Design one lever of a clothes clip. Two of them, face to face, make the clip, so we need 6,000,000 a year.

Datum: the axis on which the two levers rock, with the jaws below. A split steel ring holds them together. Its wire is 1.6 mm, its mean radius 16.5 mm, and its centre lies 2.5 mm above the axis. It passes through both levers above the axis. Its ends, 18° either side of its lowest point, press the levers together from outside with 7 N closed and 19 N wide open. Nothing else ties the levers, so they must keep each other in line.

A flat link, 4.2 mm thick, hangs down between the handles to the ring's top. Handles may reach 45 mm above the axis.

The jaws must open 10 mm with a pinch under 15 N, and hold damp cloth against 3 N. Expect water, sun and wet fingers. Price matters.

Both levers can be the same moulding if each carries its mate's counterpart. One side has a single ear and the other a fork, with 0.2 mm of play, and the ears rock in open saddles. PP, pulled square to the back, forms all this without slides. It must be a UV-stabilised grade, as plain PP turns brittle in the sun.

The jaw is 28 mm long and the handle 40 mm. Each lever leans 14° when closed and turns 18° before it meets the link, so the tips part by 18 mm. Wide open, the pinch is 19 × 11/32, about 6.5 N.

The ring runs through a 2.2 mm slot. Its end sits in a blind seat 1.8 mm deep, with a floor square to the wire, and a groove leads it there during fitting.

Friction holds about 3 N well inside, where three V teeth should help, but the tips fall short at 2 N.

Side walls of 1.2 mm stiffen a 1.1 mm back, and a pocket behind the saddle prevents sink.

The part in CadQuery (millimetres):

```python
"""Peg half. Two of these nest face to face, the ears of each in the saddle of the other.

The back lies on z = 0, with the handle toward +X and the jaw toward -X; the axis on which the levers rock runs along Y at z = 10.
"""

import cadquery as cq
from math import asin, cos, degrees, radians, sin, sqrt, tan

DRAFT = 1
LAND = 0.1  # lean of short steps, for draft
JAW_L, HANDLE_L, PEG_W, PIVOT_H = 28, 40, 14, 10
LEAN = 14  # of each half, with the jaws shut
EDGE_R = 0.5
PEG_WALL, BACK_T = 1.2, 1.1
HANDLE_H, ROOT_H, SADDLE_H = 5, 6.8, 7.4  # side walls, from the handle's end to the fulcrum
THROAT_H, THROAT_L, THROAT_CORNER = 4.8, 16, 1.5
EAR_R = 4.2
EAR_T, EAR_PLAY = 1.5, 0.2
POCKET_L, POCKET_W = 5, 8
SLOT_AT, SLOT_L, SLOT_W = 13.5, 15.5, 2.2
SEAT_AT, SEAT_D, BOSS_D, DISH_D, DISH_TAPER, DISH_R = -11, 3, 4.6, 11, 20, 1.2
SEAT_DEPTH, BOSS_H, GROOVE_DEPTH, PASS_DEPTH, JAW_WALL = 1.8, 4, 0.4, 1.6, 1.7
TEETH, TEETH_AT, TOOTH_PITCH, TOOTH_Y = 3, -19.5, 1.9, 2.6
TOOTH_L, TOOTH_W, TOOTH_H, TOOTH_FLANK, TOOTH_PLAY, TOOTH_END_PLAY = 3.8, 1.1, 0.6, 30, 0.15, 0.4
PIP_AT, PIP_ROWS, PIP_FILES, PIP_PITCH, PIP_D, PIP_H, PIP_FLANK = 32, 5, 4, 2.4, 1, 0.3, 40
PAD_D, PAD_H = 4, 0.2
RING_R = 16.5
RING_UP = 2.5


def slope(angle):
    return tan(radians(angle))


RING_OVER_SEAT = PIVOT_H + RING_UP * sin(radians(LEAN)) - SEAT_DEPTH
END_TILT = degrees(asin(RING_OVER_SEAT / RING_R))  # of the ring's end in its seat

middle, dish_at = (HANDLE_L - JAW_L) / 2, PEG_W / 2 - JAW_L
outer, single, inner = (PEG_W / 2 - k * (EAR_T + EAR_PLAY) for k in range(3))  # the ears' outward faces
jaw = cq.Plane((0, 0, PIVOT_H), xDir=(1, 0, slope(LEAN)), normal=(-slope(LEAN), 0, 1))  # the gripping face

body_h = 2 * PIVOT_H
body_draft = body_h * slope(DRAFT)
half = (
    cq.Workplane("XY", origin=(middle, 0, 0))
    .slot2D(JAW_L + HANDLE_L, PEG_W)
    .workplane(offset=body_h)
    .slot2D(JAW_L + HANDLE_L - 2 * body_draft, PEG_W - 2 * body_draft)
    .loft(ruled=True)
    .edges("<Z")
    .fillet(EDGE_R)
)
side_view = (
    cq.Workplane("XZ")
    .moveTo(-JAW_L, 0)
    .lineTo(HANDLE_L, 0)
    .lineTo(HANDLE_L, HANDLE_H)
    .lineTo(HANDLE_L / 2, HANDLE_H)
    .lineTo(EAR_R + LAND, ROOT_H)
    .lineTo(EAR_R, PIVOT_H)
    .threePointArc((0, PIVOT_H + EAR_R), (-EAR_R, PIVOT_H))
    .lineTo(-EAR_R - LAND, THROAT_H + THROAT_CORNER)
    .lineTo(-EAR_R - THROAT_CORNER, THROAT_H)
    .lineTo(-THROAT_L + LAND, THROAT_H)
    .lineTo(-THROAT_L, PIVOT_H - THROAT_L * slope(LEAN))
    .lineTo(-JAW_L, PIVOT_H - JAW_L * slope(LEAN))
    .close()
    .extrude(PEG_W, both=True)
)
half = half.intersect(side_view)

# the saddle leaves a fork on one side and a single ear, for the mate's fork, on the other
under_saddle = (
    cq.Workplane("XZ")
    .rect(JAW_L, 2 * SADDLE_H)
    .extrude(2 * PEG_W, both=True)
    .cut(
        cq.Workplane("XZ", origin=(0, 0, PIVOT_H))
        .circle(EAR_R + EAR_PLAY / 2)
        .extrude(2 * PEG_W, both=True)
    )
)
gap_top = THROAT_H + 2 * PIVOT_H
gap_draft = 2 * PIVOT_H * slope(DRAFT / 2)
for start, end in ((EAR_T - outer, -inner), (EAR_T - inner, single - EAR_T), (single, PEG_W)):
    gap = (
        cq.Workplane("YZ")
        .polyline([
            (start, THROAT_H), (end, THROAT_H),
            (end + gap_draft, gap_top), (start - gap_draft, gap_top),
        ])
        .close()
        .extrude(2 * EAR_R, both=True)
        .cut(under_saddle)
    )
    half = half.cut(gap)


def handle_outline(z, grow):
    x, y = EAR_R + 3 * LAND - grow, PEG_W / 2 - PEG_WALL + grow
    arc_at = HANDLE_L - PEG_W / 2
    return (
        cq.Workplane("XY", origin=(0, 0, z))
        .moveTo(x, -y)
        .lineTo(arc_at, -y)
        .threePointArc((arc_at + y, 0), (arc_at, y))
        .lineTo(x, y)
        .close()
        .val()
    )


def throat_outline(z, grow):
    x, y = -EAR_R - 3 * LAND + grow, PEG_W / 2 - PEG_WALL + grow
    end = 3 * LAND - THROAT_L - grow
    dish_wall_r = DISH_D / 2 + PEG_WALL - grow
    dish_wall_y = sqrt(dish_wall_r**2 - (end - dish_at) ** 2)
    return (
        cq.Workplane("XY", origin=(0, 0, z))
        .moveTo(x, -y)
        .lineTo(x, y)
        .lineTo(end, y)
        .lineTo(end, dish_wall_y)
        .threePointArc((dish_at + dish_wall_r, 0), (end, -dish_wall_y))
        .lineTo(end, -y)
        .close()
        .val()
    )


# troughs of handle and throat
for outline in (handle_outline, throat_outline):
    trough = cq.Solid.makeLoft(
        [outline(BACK_T, 0), outline(BACK_T + ROOT_H, ROOT_H * slope(DRAFT))], True
    )
    half = half.cut(cq.Workplane(obj=trough).edges("<Z").fillet(EDGE_R))

# dish behind the jaw
dish = (
    cq.Workplane("XY", origin=(dish_at, 0, 0))
    .circle(DISH_D / 2)
    .extrude(SADDLE_H, taper=DISH_TAPER)
    .cut(cq.Workplane(jaw).workplane(offset=-JAW_WALL).rect(4 * JAW_L, 2 * PEG_W).extrude(2 * PIVOT_H))
    .faces(">Z")
    .edges()
    .fillet(DISH_R)
)
half = half.cut(dish)

# pocket behind the saddle
pocket_draft = SADDLE_H * slope(DRAFT)
pocket = (
    cq.Workplane("XY")
    .rect(POCKET_L, POCKET_W)
    .workplane(offset=SADDLE_H)
    .rect(POCKET_L - 2 * pocket_draft, POCKET_W - 2 * pocket_draft)
    .loft(ruled=True)
    .cut(
        cq.Workplane("XZ", origin=(0, 0, PIVOT_H))
        .circle(EAR_R + EAR_PLAY / 2 + PEG_WALL)
        .extrude(PEG_W / 2, both=True)
    )
)
half = half.cut(pocket)

# boss behind the seat
boss = (
    cq.Workplane("XY", origin=(SEAT_AT, 0, BACK_T))
    .circle(BOSS_D / 2)
    .extrude(BOSS_H - BACK_T, taper=DRAFT)
)
half = half.union(boss)

# seat, with its floor square to the ring's end
end_at = RING_UP * cos(radians(LEAN)) - RING_R * cos(radians(END_TILT))
seat_floor = cq.Plane(
    (end_at, 0, SEAT_DEPTH), xDir=(1, 0, slope(END_TILT)), normal=(-slope(END_TILT), 0, 1)
)
seat = (
    cq.Workplane("XY", origin=(SEAT_AT, 0, 0))
    .circle(SEAT_D / 2)
    .extrude(BOSS_H, taper=DRAFT)
    .cut(cq.Workplane(seat_floor).rect(2 * PEG_W, 2 * PEG_W).extrude(PEG_W))
)
half = half.cut(seat)

# groove from slot to seat, deeper before the pocket, so that fitting spreads the ring no more than use
groove = (
    cq.Workplane("XZ")
    .polyline([
        (SEAT_AT, 0), (SLOT_AT, 0), (SLOT_AT, PASS_DEPTH),
        (0, PASS_DEPTH), (0, GROOVE_DEPTH), (SEAT_AT, GROOVE_DEPTH),
    ])
    .close()
    .extrude(SLOT_W / 2, both=True)
)
half = half.cut(groove)

# slot for the ring's arc
half = half.cut(cq.Workplane("XY", origin=(SLOT_AT, 0, 0)).slot2D(SLOT_L, SLOT_W).extrude(BACK_T))


def tooth_row(side, play, end_play):
    width, length, height = TOOTH_W + 2 * play, TOOTH_L + 2 * end_play, TOOTH_H + play
    flank = height * slope(TOOTH_FLANK)
    tooth = (
        cq.Workplane("XY")
        .rect(width, length)
        .workplane(offset=side * height)
        .rect(width - 2 * flank, length - 2 * flank)
        .loft(ruled=True)
        .val()
    )
    return (
        cq.Workplane(jaw)
        .center(TEETH_AT, side * TOOTH_Y)
        .rarray(TOOTH_PITCH, 1, TEETH, 1)
        .eachpoint(lambda loc: tooth.moved(loc), True)
    )


# V teeth on one side, which wedge the cloth into the mate's grooves on the other
half = half.union(tooth_row(1, 0, 0)).cut(tooth_row(-1, TOOTH_PLAY, TOOTH_END_PLAY))

# staggered pips of the finger pad
pip = cq.Solid.makeCone(
    PIP_D / 2, PIP_D / 2 - PIP_H * slope(PIP_FLANK), PIP_H, cq.Vector(0, 0, 0), cq.Vector(0, 0, -1)
)
for fewer in (0, 1):
    pips = (
        cq.Workplane("XY", origin=(PIP_AT, 0, 0))
        .rarray(PIP_PITCH, PIP_PITCH, PIP_ROWS - fewer, PIP_FILES - fewer)
        .eachpoint(lambda loc: pip.moved(loc), True)
    )
    half = half.union(pips)

# ejector pad
pad = cq.Workplane("XY", origin=(HANDLE_L - PEG_W / 2, 0, BACK_T)).circle(PAD_D / 2).extrude(PAD_H)
half = half.union(pad)

result = half
```
